- Turns a toy drone's propeller shaft at 11/30 of the motor's speed.
- Datum: top face of the shaft's upper bush, z up.
- Shaft: 1.96 mm round up to z 0.6, then two flats 1.65 mm apart with shoulders at z 0.6. The gear turns with it and must leave 0.2 mm of end play over the bush's 4.5 mm flange.
- Motor pinion: acetal, 11 teeth, module 0.3, 20°, profile shift +0.3; axis 6.15 mm away; teeth from z -0.7 to 2.7.
- Propeller hub rests at z 2.1.
- Housing wall: radius 5.2 mm round the shaft.
- Peak torque 2.9 mN m, 14,200 rpm, dry, some dust.
- Four per craft, 400,000 a year.

Acetal runs dry against a small plastic pinion, and injection moulding makes the teeth ready to use. The pinion is acetal too, and such a pair wears faster dry than two unlike plastics, so the teeth's life is still to be tried on a running craft.

The gear has 30 teeth. Their profile shift of -0.3 balances the pinion's, so the pair meshes at the given 6.15 mm. The tips turn at a radius of 4.7 mm, half a millimetre inside the housing. The rim is 1.7 mm wide; a tooth force of about 0.7 N gives some 5 MPa at the root.

A hub 3.6 mm across reaches down to z 0.2. Only this small face can touch the bush, and it sets the end play.

The lower bore is round, 2.0 mm, and slips over the shaft. Above z 0.6 it has flats 1.60 mm apart, a press fit of 0.05 mm over 1.5 mm. The gear is pushed down until it stops on the shaft's shoulders, so its height needs no setting.

The model, in CadQuery:

```python
"""Rotor gear. The brief's z 0, the top of the upper bush, lies at z 29.7 here."""

import math
import cadquery as cq

LEAD_IN = 0.3
MODULE = 0.3
GEAR_TEETH = 30
SHIFT = 0.3
BACKLASH = 0.06
GEAR_Z, GEAR_RIM_Z, GEAR_TOP, GEAR_HUB_D = 29.9, 30.1, 31.8, 3.6  # the hub leaves 0.2 of end play over the upper bush
GEAR_PRESS = 0.05
SHAFT_D = 1.96
FLATS, FLATS_Z = 1.65, 30.3  # two flats key gear and propeller; the gear stops on their shoulder
HUB_PLAY = 0.04  # on the diameter: the lower bore slips over the round shaft


def up(z):
    return cq.Workplane("XY", origin=(0, 0, z))


def polar(r, angle):
    return r * math.cos(math.radians(angle)), r * math.sin(math.radians(angle))


def turned(*profile):
    """A solid of revolution about z, from (radius, height) points."""
    return cq.Workplane("XZ").polyline(profile).close().revolve(360, (0, 0, 0), (0, 1, 0))


def bore(d, mouth, end, lead=LEAD_IN):
    """A hole with a lead-in at its mouth."""
    way = math.copysign(lead, end - mouth)
    return turned((0, mouth - way), (d / 2 + lead, mouth - way), (d / 2 + lead, mouth), (d / 2, mouth + way), (d / 2, end), (0, end))


def flatted(more, z, height):
    """A length of the rotor shaft between its flats, larger by more."""
    flats = up(z).rect(2 * SHAFT_D, FLATS + more).extrude(height)
    return up(z).circle((SHAFT_D + more) / 2).extrude(height).intersect(flats)


def teeth(count, shift, z, height):
    """Involute teeth of 20 deg with fully rounded roots, the first on +x."""
    pitch = MODULE * count / 2
    base, tip, root = pitch * math.cos(math.radians(20)), pitch + MODULE * (1 + shift), pitch - MODULE * (1.4 - shift)

    def half(r):
        involute = lambda a: math.tan(a) - a
        thick = MODULE * (math.pi / 2 + 2 * shift * math.tan(math.radians(20))) - BACKLASH / 2
        return math.degrees(thick / (2 * pitch) + involute(math.radians(20)) - involute(math.acos(min(base / r, 1))))

    middle = base + (tip - base) * 0.45
    step = 360 / count
    outline = up(z).moveTo(*polar(base, -half(base)))
    for k in range(count):
        angle = 360 * k / count
        outline = (
            outline
            .threePointArc(polar(middle, angle - half(middle)), polar(tip, angle - half(tip)))
            .threePointArc(polar(tip, angle), polar(tip, angle + half(tip)))
            .threePointArc(polar(middle, angle + half(middle)), polar(base, angle + half(base)))
            .threePointArc(polar(root, angle + step / 2), polar(base, angle + step - half(base)))
        )
    return outline.close().extrude(height)


gear = (
    teeth(GEAR_TEETH, -SHIFT, GEAR_RIM_Z, GEAR_TOP - GEAR_RIM_Z)
    .union(up(GEAR_Z).circle(GEAR_HUB_D / 2).extrude(GEAR_RIM_Z - GEAR_Z))
    .cut(bore(SHAFT_D + HUB_PLAY, GEAR_Z, FLATS_Z))
    .cut(flatted(-GEAR_PRESS, FLATS_Z, GEAR_TOP - FLATS_Z))
)

result = gear
```
